Datum: the pinion axis, with the fork open; X along the travel (mm).
- Moves one fork of a gripper by 510 mm, from contact at X 0 to contact at X 510 along the part.
- Pinion: module 2, 40 teeth, 20° pressure angle, 20 wide.
- Behind the part, a plastic guide runs 58 mm from the pinion axis and also carries its weight.
- The fork's carriage takes it with two M8 screws at X 1,125 and 1,165, from below.
- It passes through a 28 mm square opening.
- An inductive switch must see the free end, which lies at X -30, from 2 mm above.
- Load: 500 N in normal running; 1,750 N if one fork jams.
- Open to cardboard dust.
- 120 a year.

A bright square bar of 20 mm fits this job almost as bought. It matches the pinion's width, leaves 4 mm all round in the 28 mm opening, and runs in the guide on its drawn faces. Steel also gives the inductive switch its full range.

The bar is sawn to 1,210 mm, from X -30 to 1,180, and the teeth are cut into one side. They run for 160 spaces, about 1,005 mm, well past the 510 mm that the travel uses. Each space is 0.15 mm wider than nominal, for backlash. Cutting one side only frees the stresses of a drawn bar unevenly, and can bow it by some millimetres over this length, so the rack is straightened afterwards, to 0.5 mm from end to end.

With one fork jammed, 1,750 N on a tooth 20 mm wide gives 1,750 / (20 x 2 x 0.48) = 91 MPa. C45 bears that without hardening, so the rack is only blackened.

The plain tail has two M8 threads straight through, 40 mm apart, for the carriage's screws.

The part in CadQuery (millimetres):

```python
"""Rack."""

import math
import cadquery as cq

BACKLASH = 0.15
RACK_MODULE = 2
RACK = 20
RACK_FROM = -30
RACK_TO = 1180
RACK_SCREWS = (1125, 1165)
RACK_TEETH = 160


def make_rack():
    """Its pitch line is the X axis, and its teeth point to +Y."""
    m, lean = RACK_MODULE, math.tan(math.radians(20))
    gap = math.pi * m / 4 + BACKLASH / 2
    top, root = gap + m * lean, gap - 1.25 * m * lean
    outline = [(RACK_FROM, m - RACK), (RACK_FROM, m)]
    for k in range(RACK_TEETH):
        x = math.pi * m * (k - 4)
        outline += [(x - top, m), (x - root, -1.25 * m), (x + root, -1.25 * m), (x + top, m)]
    outline += [(RACK_TO, m), (RACK_TO, m - RACK)]
    return (
        cq.Workplane("XY")
        .polyline(outline)
        .close()
        .extrude(RACK)
        .faces(">Z")
        .workplane(origin=(0, 0, RACK))
        .pushPoints([(x, m - RACK / 2) for x in RACK_SCREWS])
        .hole(8)
    )


result = make_rack()
```
